Two small supports stand at the back of a washing robot: one holds the emergency stop button facing up, the other a radio aerial. One design should do for both, so make it 100 a year.

Each fixes to the upright rear face of a cross member. Take that face and the member's upper edge as datum. The member has two 4.1 mm holes, 22 mm apart and 19 mm below the edge.

Button and aerial both have an M22 neck and a nut 27 mm across flats. The button's head is 40 mm wide, and its top stands 36 mm above its seat. A brush motor close by comes within 47 mm of the face and reaches 47 mm above the edge; the button's top must stand above it, where a palm finds it. The palm strikes with up to 150 N.

Rain, spray and sun.

An angle does it: a leg against the member and a seat on top, from 3.04 mm aluminium 5052-H32 with one bend.

The seat lies 21 mm above the member's edge. That lifts the button's top to 57 mm, 10 mm above the motor's highest point. The seat reaches 40 mm back, 7 mm short of the motor, and is 40 mm wide like the head.

The 22.3 mm hole is 23 mm from the member's face. Nearer, the nut's corners would ride up on the bend.

A blow of 150 N on the button's centre bends the leg with about 150 × 21.5 = 3.2 N·m. At the two rivet holes, the weakest section, 32 mm of width remain, and the stress is 66 MPa. The leg runs 20 mm below the rivets, so its end bears on the member and each rivet is pulled with under 90 N. The free corners are rounded, since hands come near them.

The model, in build123d:

```python
"""Shelf."""

import math
from functools import cache
from build123d import *

SKIN, THIN, LIGHT, HEAVY, PLATE = 1.52, 1.9, 2.28, 3.04, 4.76
BEND_R = {SKIN: SKIN, THIN: THIN, LIGHT: LIGHT, HEAVY: HEAVY, PLATE: 7.5}  # inside
RIVET_HOLE = {3: 3.1, 4: 4.1}
SIDES = (-1, 1)
RAIL_Y = 330
SWITCH_HOLE = 22.3
SHELF_Y = 353
SHELF_Z = 166
SHELF_W = 40
SHELF_END = 370
SHELF_LOW = 106
SHELF_RIVET = (11, 126)


def lengthwise(x, y, z, way=1):
    """A place whose z points along y."""
    return Plane((x, y, z), x_dir=(way, 0, 0), z_dir=(0, way, 0)).location


def holes(d, reach, places):
    """Holes along the z of each place, reach deep both ways."""
    with Locations(*places):
        Cylinder(d / 2, 2 * reach, mode=Mode.SUBTRACT)


def outline(corners, plane=Plane.XY):
    """A polygon; a corner's third number rounds it."""
    with BuildSketch(plane) as sketch:
        Polygon(*[c[:2] for c in corners], align=None)
        for u, v, radius in (c for c in corners if len(c) > 2):
            fillet(sketch.vertices().sort_by_distance((u, v, 0))[0], radius)
    return sketch.sketch


def folded(t, out, *panels):
    """Sheet metal of thickness t. Each panel is the outline of a face, with sharp corners (a fourth number rounds one);
    the first looks toward out. Where a panel's first edge lies on an edge of an earlier panel, a bend joins them."""
    loops, normals, backs, bends, inner = [], [], [], [], BEND_R[t]
    for panel in panels:
        points, radii = [Vector(p[:3]) for p in panel], [p[3] if len(p) > 3 else 0 for p in panel]
        normal = sum((a.cross(b) for a, b in zip(points, points[1:] + points[:1])), Vector()).normalized()
        turned = normal.dot(Vector(out)) < 0
        for k, loop in enumerate(loops):
            for e, ((a, _), (b, _)) in enumerate(zip(loop, loop[1:] + loop[:1])):
                if all((p - a).cross((b - a).normalized()).length < 1e-4 for p in points[:2]) and 0 < ((points[0] + points[1]) / 2 - a).dot(b - a) < (b - a).length ** 2:
                    parent, turned = (k, e), (points[1] - points[0]).dot(b - a) > 0
        order = [1, 0, *range(len(points) - 1, 1, -1)] if turned else range(len(points))
        loops.append([(points[i], radii[i]) for i in order])
        normals.append(-normal if turned else normal)
        backs.append([0] * len(points))
        if len(loops) > 1:
            k, e = parent
            along = (loops[-1][0][0] - loops[-1][1][0]).normalized()
            angle = math.atan2(normals[k].cross(normals[-1]).dot(along), normals[k].dot(normals[-1]))
            backs[k][e] = backs[-1][0] = (inner + t if angle > 0 else inner) * math.tan(abs(angle) / 2)
            bends.append((k, e, len(loops) - 1, along, angle))
    flats = []
    for loop, normal, back in zip(loops, normals, backs):  # each panel ends where its bends begin
        ways = [(b[0] - a[0]).normalized() for a, b in zip(loop, loop[1:] + loop[:1])]
        flats.append([p + (ways[i] * back[i - 1] - ways[i - 1] * back[i]) / ways[i - 1].cross(ways[i]).dot(normal) for i, (p, _) in enumerate(loop)])
    with BuildPart() as sheet:
        for flat, loop, normal in zip(flats, loops, normals):
            plane = Plane(flat[0], x_dir=flat[1] - flat[0], z_dir=normal)
            corners = [(*tuple(plane.to_local_coords(p))[:2], *[r] * bool(r)) for p, (_, r) in zip(flat, loop)]
            extrude(outline(corners, plane), amount=t, dir=-normal)
        for k, e, child, along, angle in bends:
            a, b, normal = flats[k][e], flats[k][(e + 1) % len(flats[k])], normals[k]
            start, end = max(0, (flats[child][1] - a).dot(along)), min((b - a).length, (flats[child][0] - a).dot(along))
            a += along * start
            strip = Face(Wire.make_polygon([a, a + along * (end - start), a + along * (end - start) - normal * t, a - normal * t]))
            revolve(strip, Axis(a + normal * (-inner - t if angle > 0 else inner), along if angle > 0 else -along), math.degrees(abs(angle)))
    return sheet.part


@cache
def make_shelf():
    """Holds the stop button's top above the motor, where a palm strikes it, or the aerial clear of the metal body.
    The member's rear face lies at y = 330 and its upper edge at z = 145; y points back and z up."""
    x, y, z = SHELF_W / 2, RAIL_Y, SHELF_Z
    with BuildPart() as shelf:
        add(folded(HEAVY, (0, 0, 1), [(-x, y, z), (x, y, z), (x, SHELF_END, z, 12), (-x, SHELF_END, z, 12)], [(-x, y, z), (x, y, z), (x, y, SHELF_LOW, 4), (-x, y, SHELF_LOW, 4)]))
        holes(SWITCH_HOLE, HEAVY, [(0, SHELF_Y, z)])
        holes(RIVET_HOLE[4], HEAVY, [lengthwise(way * SHELF_RIVET[0], y, SHELF_RIVET[1]) for way in SIDES])
    return shelf.part


result = make_shelf()
```
